This part joins the palm frame of a hand prosthesis to its wrist collar. Take the wrist axis as datum, x across the palm and z toward the back of the hand. The frame offers a flat face with M3 threads at (±7, -11.3) and (±11.5, -2.8), and holes for 2 mm dowels at (±5.5, -5.8). The collar lies 4 mm behind that face. It has a centring recess 36 mm wide and 0.7 mm deep, and three M3 screws on a 12.5 mm radius at 30°, 150° and 270° that reach 3.7 mm in from its seat. Four leads in a 12 mm sleeve pass through the middle. They come from a socket in the collar, whose 14 mm flange lies flush with the collar's seat and is shut in by this part. The shells around leave a 37 mm opening. A knock on a fingertip brings 30 N and 4.7 N m of bending to the joint. We make 150 hands a year.

Two screw patterns must meet in 4 mm of depth, so I make a plain disc. The frame screws go in from the collar side with countersunk heads, which leaves the rear face flat for the collar. The three collar screws thread into the disc itself.

Bending loads the frame screws most. Their two rows are 8.5 mm apart, so 4.7 N m puts at most 4700 / (2 × 8.5) = 280 N on each, which an M3 carries easily. 7075 gives the short collar threads good strength at low weight.

The disc is turned to 35.97 mm, so its rim centres the collar with 0.03 mm of play. The 12 mm bore is chamfered on the collar side to 13 mm, which leaves 0.5 mm of face all round to hold the socket's flange.

Two tight dowel holes would demand an exact distance between them in both parts. One hole is therefore round, and the other is a slot 2.3 mm long that points at the first. The first dowel places the plate and the second only stops it turning. The holes and the slot are drilled and milled after turning, and the round dowel hole is reamed to 2 H7, because a drilled one would be too loose to place the plate.

The part in build123d (millimetres):

```python
"""Wrist plate. One dowel places it on the frame. The other stands in a slot and only clocks it, so the distance between them may scatter.

Here z runs along the wrist axis, from the frame's face at -3 to the collar's seat at 1, and y points to the palm, against the brief's z."""

import math
from build123d import *

RUN = 0.03
LEAD_IN = 0.3
CLEAR_M3 = 3.2
SINK_M3 = 6.7
DOWEL_D = 2
PLATE_D = 36
PLATE_Y = (-3, 1)
PLATE_BORE = 12
PLATE_SCREWS, PLATE_DOWELS = [(-7, -11.3), (7, -11.3), (-11.5, -2.8), (11.5, -2.8)], [(-5.5, -5.8), (5.5, -5.8)]
DOWEL_SLOT = 2.3  # length of the second dowel's slot, along the line between the two
COLLAR_SCREW_R = 12.5
COLLAR_SCREW_ANGLES = (30, 150, 270)


def polar(r, degrees):
    return r * math.cos(math.radians(degrees)), r * math.sin(math.radians(degrees))


def rounded(corners):
    """A face inside corners (x, y) or (x, y, radius)."""
    points, runs = [Vector(c[0], c[1]) for c in corners], []
    for k, (corner, p) in enumerate(zip(corners, points)):
        r = corner[2] if len(corner) > 2 else 0
        a, b = (points[k - 1] - p).normalized(), (points[(k + 1) % len(points)] - p).normalized()
        half = math.acos(max(-1, min(1, a.dot(b)))) / 2
        runs.append([p + a * (r / math.tan(half)), p + (a + b).normalized() * (r / math.sin(half) - r), p + b * (r / math.tan(half))] if r else [p])
    return closed(runs)


def closed(runs):
    edges = []
    for run, following in zip(runs, runs[1:] + runs[:1]):
        if len(run) == 3:
            edges.append(Edge.make_three_point_arc(*run))
        if (run[-1] - following[0]).length > 1e-6:
            edges.append(Edge.make_line(run[-1], following[0]))
    face = Face(Wire(edges))
    return face if face.normal_at().Z > 0 else -face


def turned(profile, axis=Axis.Z, mode=Mode.ADD):
    """Revolves a half section of corners (r, along) or (r, along, radius) about the axis."""
    plane = Plane(axis.position, x_dir=(across := Plane(axis.position, z_dir=axis.direction).x_dir), z_dir=across.cross(axis.direction))
    with BuildSketch(mode=Mode.PRIVATE) as section:
        add(rounded(profile))
    return revolve(plane * section.sketch, axis, mode=mode)


def bore(at, way, d, depth, mouth=0.0, point=False):
    """Cuts a hole from a point on the surface; mouth is the diameter of its 90 degree lead-in."""
    lead_in = [(mouth / 2, 0), (d / 2, (mouth - d) / 2)] if mouth else [(d / 2, 0)]
    cone = d / 2 / math.tan(math.radians(59)) if point else 0
    turned([(0, 0), *lead_in, (d / 2, depth), (0, depth + cone)], Axis(at, way), Mode.SUBTRACT)


def on_wrist(x, z):
    return x, -z


COLLAR_SCREWS = [on_wrist(*polar(COLLAR_SCREW_R, a)) for a in COLLAR_SCREW_ANGLES]

(front, rear), r = PLATE_Y, (PLATE_D - RUN) / 2
with BuildPart() as plate:
    turned([(0, front), (r, front), (r, rear - LEAD_IN), (r - LEAD_IN, rear), (0, rear)])
    bore((0, 0, rear), (0, 0, -1), PLATE_BORE, rear - front, PLATE_BORE + 1)
    for at in PLATE_SCREWS:
        bore((*on_wrist(*at), rear), (0, 0, -1), CLEAR_M3, rear - front, SINK_M3)
    bore((*on_wrist(*PLATE_DOWELS[0]), rear), (0, 0, -1), DOWEL_D, rear - front)
    with BuildSketch(Plane.XY.offset(front)):
        with Locations(on_wrist(*PLATE_DOWELS[1])):
            SlotOverall(DOWEL_SLOT, DOWEL_D + RUN)
    extrude(amount=rear - front, mode=Mode.SUBTRACT)
    for at in COLLAR_SCREWS:
        bore((*at, rear), (0, 0, -1), 3, rear - front)

result = plate.part
```
